Rib for a small UAV wing, just inboard of the aileron. One in each wing, 200 a year.

Datum is the leading edge at this station, on the chord plane; y aft, z up. The section is 241 long, its top 24 above the chord plane at y 80, its underside about 7 below. Skins are 0.8 thick and meet at the trailing edge at 13.3°.

What passes through or meets the rib:
- spar tube, 25 mm, centre y 69.5, z 8.5, bonded
- four foam webs, 4 mm thick, running spanwise at y 48, 86, 116 and 150; they are lowered in from above after the ribs are on the spar
- a wooden strip filling the first 6 mm of the nose
- one 3 mm servo lead near y 135, z 6

The rib passes about 80 N of lift from the skins to the spar at 3.8 g.

The load is small: 80 N through the glue round a 25 mm tube, 3 mm wide, is only 0.34 MPa. So 3 mm birch plywood is enough, laser-cut and varnished. It gives the skins a 3 mm edge to bond to.

The tube nearly fills the section, leaving about 2 mm of wood above and below it. I keep that ring closed, so the rib threads onto the spar from its end and can't lift off.

The webs come from above, so their slots open at the top edge. They are 6 mm deep, which holds the webs in line without cutting into the wood round the spar. The nose is cut back for the strip. A 14 mm wide window passes the servo lead.

At the rear the rib stops about 15 mm short of the trailing edge, where it is still nearly 4 mm high. Further back it would thin to a splinter.

The part in CadQuery (millimetres):

```python
"""Aileron rib, laid flat: x aft, y up.

The origin is the leading edge at the wing's root, on the chord plane; the leading edge at this rib lies at x 15.7."""

import math
import cadquery as cq

BOND = 0.1
PLY = 3
SKIN = 0.8
TOP_SLOPE, FLAT_SLOPE, EDGE = 0.2, 0.034, 1  # the straight faces that end in the trailing edge, and half its thickness
WING = dict(span=1410, root=(0, 270, 27), tip=(48, 230, 18), spar=((78, 9.7), (100, 6)))
SPARS = {"root": (25, 1.4, 1, 520), "middle": (22, 0.9, 460, 1000), "outer": (20, 0.9, 950, 1260)}
RIBS = {"inner": 155, "aileron": 462, "servo": 640, "middle": 840, "outer": 1040, "tip": 1240}
WEBS = {"front": 0.2, "main": 0.355, "middle": 0.48, "rear": 0.62}  # share of the chord; rigid foam between the skins keeps them from buckling
WEB_T = 4
WEB_LAP = 6
EDGE_STRIP = dict(first=6, last=1398, depth=6)  # backs the seam of the wing's skins
SPIGOT = 10


def stations(first, last, count):
    return [first + (last - first) * k / count for k in range(count + 1)]


def aerofoil(lead, trail, height, depth, upper, tail=EDGE, slope=TOP_SLOPE):
    """(x, y) along one face of a flat-bottomed aerofoil: its curved part from the nose on, then the trailing edge."""
    chord = trail - lead
    if upper:
        straight = min(0.66 * (height - tail) / slope, 0.36 * chord)
        join = cq.Vector(trail - straight, tail + slope * straight)
        crest, lean = cq.Vector(lead + 0.33 * chord, height), cq.Vector(1, -slope) * (0.2 * straight)
        spans = [(cq.Vector(lead, 0), cq.Vector(lead, 0.55 * height), cq.Vector(lead + 0.15 * chord, height), crest),
                 (crest, crest + cq.Vector(0.17 * chord, 0), join - lean, join)]
    else:
        flat = lambda f: cq.Vector(trail - f * chord, -tail - (depth - tail) * f / 0.78)
        spans = [(cq.Vector(lead, 0), cq.Vector(lead, -0.8 * depth), flat(0.92), flat(0.78))]
    curve = lambda s, t: s[0] * (1 - t) ** 3 + s[1] * (3 * t * (1 - t) ** 2) + s[2] * (3 * t * t * (1 - t)) + s[3] * t ** 3
    return [curve(spans[0], t) for t in stations(0, 1, 8)] + [curve(s, t) for s in spans[1:] for t in stations(0, 1, 5)[1:]] + [cq.Vector(trail, tail if upper else -tail)]


def inside(face_at, station, inset, upper, short=0):
    """The points of an aerofoil's face at a station along z, moved in by a wall; face_at gives them for any station."""
    here, inner, outer = ([cq.Vector(p.x, p.y, at) for p in face_at(at)] for at in (station, station - 0.5, station + 0.5))
    moved = []
    for k, p in enumerate(here):
        if k == 0:
            along = cq.Vector(0, 1 if upper else -1, 0)
        elif k >= len(here) - 2:
            along = here[-1] - here[-2]
        else:
            along = here[k + 1] - here[k - 1]
        across = outer[k] - inner[k]
        normal = across.cross(along).normalized() * (1 if upper else -1)
        moved.append(p - normal * inset + across * (normal.z * inset))
    return moved[:-1] + [moved[-1] - (moved[-1] - moved[-2]).normalized() * (inset + short)]


def face_edges(points):
    return [cq.Edge.makeSpline(points[:-1], parameters=list(range(len(points) - 1))), cq.Edge.makeLine(points[-2], points[-1])]


def spar_point(panel, station):
    (x0, y0), (x1, y1) = panel["spar"]
    return x0 + (x1 - x0) * station / panel["span"], y0 + (y1 - y0) * station / panel["span"]


def sweep_of(panel):
    return math.atan2(panel["tip"][1] - panel["root"][1], panel["span"])


def sizes_at(panel, station):
    return [a + (b - a) * station / panel["span"] for a, b in zip(panel["root"], panel["tip"])]


def panel_foil(panel, lead, trail, height, upper):
    lean = math.cos(sweep_of(panel))
    return aerofoil(lead, trail, height, EDGE + 0.78 * (trail - lead) * FLAT_SLOPE * lean, upper, EDGE, TOP_SLOPE * lean)


def fitted_foil(panel, first, last, play=BOND):
    """The aerofoil that fits inside the skins all the way between two stations."""
    a, b = sizes_at(panel, first), sizes_at(panel, last)
    sizes = max(a[0], b[0]) + 0.2, min(a[1], b[1]), min(a[2], b[2])
    inset = SKIN + play + 0.004 * abs(a[0] - b[0]) * SPIGOT
    upper, lower = (inside(lambda at: panel_foil(panel, *sizes, u), 0, inset, u, 14) for u in (True, False))
    lower[0] = upper[0]
    return cq.Wire.assembleEdges([*face_edges(upper), cq.Edge.makeLine(upper[-1], lower[-1]), *face_edges(lower)])


def web_edge(share, station):
    """Where a web meets the inside of the upper skin."""
    lead, trail, _ = sizes_at(WING, station)
    skin = face_edges(inside(lambda at: panel_foil(WING, *sizes_at(WING, at), True), station, SKIN, True))[0]
    low, high = 0.0, 1.0
    for _ in range(40):
        middle = (low + high) / 2
        if skin.positionAt(middle).x < lead + share * (trail - lead):
            low = middle
        else:
            high = middle
    return skin.positionAt(low)


name = "aileron"

station = RIBS[name]
lead, trail, height = sizes_at(WING, station)
way = lead + 0.56 * (trail - lead), 0.27 * height  # where the servo's lead passes the rib
spar_d = max(d for d, _, first, last in SPARS.values() if first < station < last)
slant = (WING["spar"][1][0] - WING["spar"][0][0]) / WING["span"]

# Between the skins
outline = fitted_foil(WING, station - PLY / 2, station + PLY / 2)
rib = cq.Workplane("XY").add(outline).toPending().extrude(PLY / 2, both=True)

# Round the spar
spar = (
    cq.Workplane("XY")
    .pushPoints([spar_point(WING, station)])
    .ellipse(spar_d / 2 * math.hypot(1, slant) + slant * PLY / 2 + BOND, spar_d / 2 + BOND)
    .extrude(PLY, both=True)
)

webs = (
    cq.Workplane("XY")
    .pushPoints([(top.x, top.y) for top in (web_edge(share, station) for share in WEBS.values())])
    .rect(WEB_T + BOND + 2 * BOND, 2 * WEB_LAP + 2 * BOND)
    .extrude(PLY, both=True)
)

edge_strip = cq.Workplane("XY").box(2 * EDGE_STRIP["depth"] + 2 * BOND, 40 + 2 * BOND, 2 * PLY).translate((lead, 0, 0))

width, depth = 14, 0.4 * height
window = (
    cq.Workplane("XY")
    .box(width, depth, 2 * PLY)
    .edges("|Z")
    .fillet(min(12, width / 3, depth / 3))
    .translate((way[0] - 1, way[1] - 1, 0))
)

result = rib.cut(spar).cut(webs).cut(edge_strip).cut(window)
```
